Design the first reduction gear of a servo: it takes the motor's speed down 5.78 times and drives the next gear. It spins on a fixed 1 mm steel pin. Heights are from the 2.8 mm thrust pad under it.

The motor's brass pinion stands 6.1 mm away: 9 teeth, module 0.2, 20 degrees, teeth 0.36 mm thick, 2.34 mm over the tips, reaching up to 1.45. The driven steel wheel is 6.5 mm away: 42 teeth, module 0.25, 20 degrees, teeth 0.24 mm thick, 10.78 mm over the tips and 9.62 at the roots, from 1.15 to 2.65. Another gear runs above, from 2.85. A spindle leaves 5.5 mm of radius round the pin, and the deck lies 0.2 below the pad.

At stall it carries 8 mN m, and it idles at 4,300 rpm in grease that may get damp. We build 100,000 servos a year, each with one.

Speed is high and torque low here, so the gear is acetal: it runs quietly on brass and steel and hardly swells in the damp. Wheel and pinion come out of one mould and can't slip on each other.

The ratio and centres give 52 teeth of module 0.2 and 10 of module 0.25. The wheel is 10.64 mm across, inside the 11 mm that the spindle leaves, and 0.9 mm thick. It faces a pinion with thick teeth, so its own are 0.21 mm. The small pinion is the weaker member of its pair and gets 0.5 mm teeth. I estimate about 40 MPa at the roots at stall, of the 65 that acetal bears.

The bore is 1.04 mm, for 0.04 mm of play on the pin. The gate sits in a pocket 0.4 mm deep in the underside, just outside the thrust pad, so its stub can't rub on the deck. Top and bottom each keep 0.05 mm of end play.

CAD program (FreeCAD, mm):

```python
"""First gear. z = 0 is the wheel's underside, 0.05 above the thrust pad; DECK_TOP and WHEEL_Z count from the servo's bottom face."""

import math
import FreeCAD as App
import Part
from FreeCAD import Vector

DECK_TOP = 18.2
PAD_H = 0.2
MODULE = (0.2, 0.25, 0.3, 0.5)
PRESSURE_ANGLE = (20, 20, 20, 25)
PINION_TEETH = (9, 10, 9, 7)
WHEEL_TEETH = (52, 42, 34, 19)
PINION_FORM = ((1.79, 1.35, 0.95), (2, 1.5, 0.8), (2.1, 1.55, 0.7), (1.44, 1, 1.05))
WHEEL_FORM = ((1.06, 0.6, 1.75), (0.95, 0.55, 1.75), (1.03, 0.68, 1.6), (1.58, 0.85, 1.15))
PINION_ROOT, WHEEL_ROOT = 0.45, 0.5  # height of the round root, in modules
FACE = (0.9, 1.5, 1, 4.8)
WHEEL_GAP, END_PLAY = 0.2, 0.05  # this gear and the one above it together have three times this end play
WHEEL_Z = [DECK_TOP + PAD_H + END_PLAY]  # the wheels' undersides
for face in FACE[:3]:
    WHEEL_Z.append(WHEEL_Z[-1] + face + WHEEL_GAP)
PIN_D = 1
ACETAL_RUN = 0.04
FIRST_BORE_D = PIN_D + ACETAL_RUN
POCKET_D, POCKET_DRAFT = 1.4, 10
POCKET_X, POCKET_DEPTH = (2.2, 3.1, 2.5, 3.15), (0.4, 0.5, 0.5, 0.5)


def polar(radius, angle):
    return Vector(radius * math.cos(angle), radius * math.sin(angle), 0)


def spline(points):
    curve = Part.BSplineCurve()
    curve.interpolate(points)
    return curve.toShape()


def gear_outline(teeth, stage, form, root_round, meshes_at):
    """Involute spur teeth with full-round roots. At 0 degrees a tooth points to the mate, at 180 a gap."""
    thickness, addendum, dedendum = form
    module, alpha = MODULE[stage], math.radians(PRESSURE_ANGLE[stage])
    base = module * teeth / 2 * math.cos(alpha)
    root, tip = module * (teeth / 2 - dedendum), module * (teeth / 2 + addendum)
    foot = root + root_round * module
    at_base = thickness / teeth + math.tan(alpha) - alpha
    first, last = (math.sqrt(max((r / base) ** 2 - 1, 0)) for r in (foot, tip))
    rolls = [math.sqrt(first**2 + (last**2 - first**2) * k / 4) for k in range(5)]
    flank = [(base * math.hypot(1, roll), at_base - roll + math.atan(roll)) for roll in rolls]  # radius, half the tooth's angle
    pitch = 2 * math.pi / teeth
    edges = []
    for k in range(teeth):
        centre = k * pitch + (math.pi + pitch / 2 if meshes_at else 0)
        rising, falling, following = ([polar(r, centre + step + side * half) for r, half in flank] for step, side in ((0, -1), (0, 1), (pitch, -1)))
        edges.append(spline(rising))
        edges.append(Part.Arc(rising[-1], polar(tip, centre), falling[-1]).toShape())
        edges.append(spline(falling[::-1]))
        edges.append(Part.Arc(falling[0], polar(root, centre + pitch / 2), following[0]).toShape())
    return Part.Face(Part.Wire(edges))


def wheel_outline(stage):
    return gear_outline(WHEEL_TEETH[stage], stage, WHEEL_FORM[stage], WHEEL_ROOT, 180 if stage == 2 else 0)


def pinion_outline(stage):
    return gear_outline(PINION_TEETH[stage], stage, PINION_FORM[stage], PINION_ROOT, 0 if stage == 2 else 180)


def gate_pocket(stage):
    """The room that is sunk round the gate of one stage's wheel, from z = 0 at its underside"""
    radius, depth = POCKET_D / 2, POCKET_DEPTH[stage]
    narrowing = depth * math.tan(math.radians(POCKET_DRAFT))
    return Part.makeCone(radius, radius - narrowing, depth, Vector(POCKET_X[stage], 0, 0))


stage = 0
top = WHEEL_Z[2]
bore_d = FIRST_BORE_D
height = top - END_PLAY - WHEEL_Z[stage]

wheel = wheel_outline(stage).extrude(Vector(0, 0, FACE[stage]))
pinion = pinion_outline(stage + 1).extrude(Vector(0, 0, height - FACE[stage]))
pinion.translate(Vector(0, 0, FACE[stage]))
gear = wheel.fuse(pinion).removeSplitter()

sink_r = bore_d / 2 + 0.1
gear = gear.cut(Part.makeCone(sink_r, 0, sink_r))  # 90 degree countersink
gear = gear.cut(Part.makeCylinder(bore_d / 2, height + 2, Vector(0, 0, -1)))
gear = gear.cut(gate_pocket(stage))

result = gear
Part.show(result)
```
